In a toy's lifting gearbox, the first gear after the motor takes 22 to 1 from a worm and passes 3 to 1 on to the next gear. It turns at about 290 rpm, a few seconds at a time, greased.

It runs on a fixed 2.0 steel pin, between thrust faces 7.7 apart. Measure from the first face:
- The acetal worm has one start, module 0.5 and pitch diameter 5. Its axis crosses at 1.4, 7.85 from the pin.
- The next gear is acetal, with 30 teeth of module 0.5 and a profile shift of −0.3. It lies from 4.85 to 7.35, 10 from the pin.

When a child forces the toy's legs, this gear sees up to 13 mN m. We need 200,000 a year, and they should run quietly.

Both neighbours are acetal, so this gear is PA6: unlike plastics wear less on each other and squeak less. A wheel of 22 teeth and a pinion of 10 are moulded in one piece, so nothing can slip between them.

The wheel is 2.5 wide, centred on the worm. The pinion is 4.9 long and covers the next gear's full width. Ten teeth would be undercut at the root, so they have a profile shift of +0.3, which matches the −0.3 of the other gear and keeps the centres at 10.

At 13 mN m the pinion's teeth carry 13 / 2.5 = 5.2 N. Over a width of 2.5 that bends them with about 14 MPa, which is low for nylon.

The wheel's teeth are straight, although the worm leans by 5.7°. Contact is smaller that way, but the gear leaves a simple mould without being unscrewed. The bore has 0.12 of play, and the length of 7.4 leaves 0.3 between the thrust faces.

The model, in CadQuery:

```python
"""Compound gear. The lift's worm wheel.

z = 0 is the wheel's outer face, 0.15 past the first thrust face when the play is shared equally."""

import math
import cadquery as cq

PIN = 2.0
LEAD_IN = 0.3
FINE = 0.5
SHIFT, BACKLASH = 0.3, 0.16                # pinions plus, wheels minus; backlash in modules on each gear
PINION = 10
WORM_WHEEL = 22
GEAR_FACE, COMPOUND = 2.5, 7.4


def polar(radius, angle):
    return radius * math.cos(math.radians(angle)), radius * math.sin(math.radians(angle))


def involute(base, r):
    a = math.acos(min(base / r, 1))
    return math.degrees(math.tan(a) - a)


def toothed(module, count, shift, z0, z1):
    """A gear with an involute outline about the z axis, from z0 to z1."""
    pitch, base = module * count / 2, module * count / 2 * math.cos(math.radians(20))
    root, tip = pitch - module * (1.25 - shift), pitch + module * (min(1, 1.15 - shift) + shift)
    low = max(base, root)
    middle = (low + tip) / 2

    def half(r):
        thickness = (math.pi / 2 + 2 * shift * math.tan(math.radians(20)) - BACKLASH) / count
        return math.degrees(thickness) + involute(base, pitch) - involute(base, r)

    outline = cq.Workplane("XY", origin=(0, 0, z0))
    for k in range(count):
        a = 360 * k / count
        foot = polar(root, a - half(low))
        outline = outline.lineTo(*foot) if k else outline.moveTo(*foot)
        if low > root:
            outline = outline.lineTo(*polar(low, a - half(low)))
        outline = (
            outline
            .threePointArc(polar(middle, a - half(middle)), polar(tip, a - half(tip)))
            .lineTo(*polar(tip, a + half(tip)))
            .threePointArc(polar(middle, a + half(middle)), polar(low, a + half(low)))
        )
        if low > root:
            outline = outline.lineTo(*polar(root, a + half(low)))
    return outline.close().extrude(z1 - z0)


def compound_gear(count):
    bore = PIN + 0.12
    return (
        toothed(FINE, count, -SHIFT, 0, GEAR_FACE)
        .union(toothed(FINE, PINION, SHIFT, GEAR_FACE, COMPOUND))
        .faces("<Z").workplane(origin=(0, 0, 0))
        .cskHole(bore, bore + 2 * LEAD_IN, 90)
    )


result = compound_gear(WORM_WHEEL)
```
